This is the front wall of a shelf-mounted computer, welded on a 168 mm wide steel case. Sizes in mm, as (sideways from centre, height above the underside).

- Lid: ends at height 132.5 and rests only on the +84 corner, about 2 N. Its notch for a diskette drive spans ±51.3; the drive's underside is at 147.2. Close the gap below the drive.
- Filter: 89 square, drawn out forwards from a welded well, 92 square inside, centred at (-14, 72). Its cover, 116 x 102, has M3 screws 52 to each side.
- Rocker switch: cut-out 13 x 19.2 at (57, 32), snaps into 1 mm sheet.
- Control board on M3 clinched standoffs at (57, 58) and (57, 124). 3 mm lamps at heights 105 and 114, a 3.5 reset button at 96, upright USB sockets 5.8 x 13.2 at (52, 75) and (62, 75).

Indoor use, 150 a year.

Most of this wall is holes of a few repeated kinds, which suits a turret punch and its standard tools. The switch's catches need 1 mm sheet, so the panel is 1 mm DC01 steel, powder coated after welding.

The filter opening is 90 mm square. The 89 mm filter passes through it, and the panel still laps the well's edge by 1 mm all round.

A tongue 99.6 mm wide rises to height 146.7 and shuts the lid's notch. That leaves 0.5 mm under the drive and 1.5 mm to each side of the notch. Elsewhere the top edge is at 131.5, with 14 mm at the +84 corner raised to 132.5 to carry the lid.

USB openings have 0.4 mm play all round, which leaves a 3.4 mm web between the two. Lamps get 3.4 mm holes. The reset button's hole is 4.2 mm, the same punch as for the clinched standoffs and nuts.

CAD program (OpenSCAD, mm):

```openscad
// Front panel.

$fn = 96;

WIDTH = 168;
T = 1;  // sheet
R = 1;  // inside radius of the bends in the drive's tray; this panel is flat
BEND = R + T;
RELIEF = 1;
CORNER_R = 2;
SIDE_Y = WIDTH / 2;
RIM_Z = 144;
FLANGE_W = 14;
PANEL_H = 132.5;
M3_CLEAR = 3.4;
M3_CLINCH = 4.2;
FAN_Y = -14;
FAN_Z = 72;
WELL = 92;
COVER_SCREWS = [-52, 52];
CONTROL_Y = 57;
ROCKER_Z = 32;
ROCKER_CUT = [13, 19.2];
PANEL_BOARD_Z = 91;
PANEL_POSTS = [-33, 33];
LAMPS = [23, 14];
RESET = 5;
USB_PORTS = [[-5, -16], [5, -16]];
USB_SIZE = [5.8, 13.2];
FRAME_T = 1.2;
DRIVE_W = 101.6;
BEZEL_PLAY = 0.5;
FRAME_Z = RIM_Z + FRAME_T;
eps = 0.01;

// A rectangle between limits.
module area(u0, u1, v0, v1) {
    translate([u0, v0]) square([u1 - u0, v1 - v0]);
}

// Circles of one diameter.
module rounds(d, places) {
    for (p = places) translate(p) circle(d = d);
}

// The panel's outline. The lid rests only on its +84 corner.
module panel_outline() {
    difference() {
        hull() {
            rounds(2 * CORNER_R, [for (s = [-1, 1]) [s * (SIDE_Y - CORNER_R), CORNER_R]]);
            area(-SIDE_Y, SIDE_Y, CORNER_R, PANEL_H);
        }
        area(-SIDE_Y - eps, SIDE_Y - FLANGE_W, PANEL_H - RELIEF, PANEL_H + eps);
    }
}

module panel() {
    linear_extrude(T) difference() {
        union() {
            panel_outline();
            // shuts the lid's notch under the drive
            area(RELIEF - DRIVE_W / 2, DRIVE_W / 2 - RELIEF,
                 PANEL_H - RELIEF - eps, FRAME_Z + BEND - BEZEL_PLAY);
        }
        translate([FAN_Y, FAN_Z]) {
            square(WELL - 2 * T, center = true);
            rounds(M3_CLINCH, [for (u = COVER_SCREWS) [u, 0]]);
        }
        translate([CONTROL_Y, ROCKER_Z]) square(ROCKER_CUT, center = true);
        translate([CONTROL_Y, PANEL_BOARD_Z]) {
            rounds(M3_CLINCH, [for (v = PANEL_POSTS) [0, v]]);
            rounds(M3_CLEAR, [for (v = LAMPS) [0, v]]);
            rounds(M3_CLINCH, [[0, RESET]]);
            for (p = USB_PORTS)
                translate(p) square([USB_SIZE[0] + 0.8, USB_SIZE[1] + 0.8], center = true);
        }
    }
}

panel();
```
